Core of the four-pole rotor in a brushless motor for a hydraulic hand tool. The datum is its front face, on the shaft's axis.

- It grips a ground shaft of 12.03 mm diameter and rests against a 14 mm shoulder at the datum. It passes on 1.4 N m.
- It carries four magnets, each 3 x 18 x 40 mm and 16 g, bonded in place at 90 degree steps.
- It turns at up to 13,000 rpm in a stator of 37 mm bore and 40 mm length.
- A 3 mm key in the shaft sets the angle of the poles. It lies midway between two magnets, starts 32.5 mm behind the datum and runs on past the core. Its top is 7.2 mm from the axis. The core is pushed on from the rear, over the key.
- 3,000 are needed a year.

At 13,000 rpm the magnets must not come loose, so I bury them in the core instead of bonding them to its outside. No sleeve is needed, and the 36 mm core can run with a 0.5 mm air gap.

Each magnet with the iron outside it pulls outward with about 0.9 kN: (16 g x 12.5 mm + 18.5 g x 15.7 mm) x (1,361/s)². Two webs hold it, each 1.04 mm wide and 40 mm long, at a mean of 11 MPa before bending. Wider webs would leak more of the magnets' flux.

The slots are 3.1 x 19 mm, which leaves room for adhesive. The keyway runs the full length because the core has to slide over the key. 

The core is a stack of 0.35 mm electrical steel sheets, stamped and interlocked, which keeps eddy currents small. The bore is honed to 12 mm, and the 0.03 mm press fit carries the torque.

The part in CadQuery (millimetres):

```python
"""Rotor core."""

import cadquery as cq

CAM_TURN = 45
BACK_TURN = CAM_TURN + 180
STACK_L = 40
ROTOR_SEAT = 12
KEY_W = 3
KEY_FLOOR = ROTOR_SEAT / 2 - 1.8
ROTOR_D, MAGNET_R, MAGNET_T, MAGNET_W = 36, 12.5, 3, 18


def keyway(length):
    return (
        cq.Workplane("XY")
        .transformed(rotate=(0, 0, BACK_TURN))
        .center(KEY_FLOOR + KEY_W / 2 + 0.2, 0)
        .rect(KEY_W, KEY_W + 0.05)
        .extrude(length)
    )


core = (
    cq.Workplane("XY")
    .circle(ROTOR_D / 2)
    .circle(ROTOR_SEAT / 2)
    .polarArray(MAGNET_R, 0, 360, 4)
    .rect(MAGNET_T + 0.1, MAGNET_W + 1)
    .extrude(STACK_L)
    .cut(keyway(STACK_L))
)

result = core
```
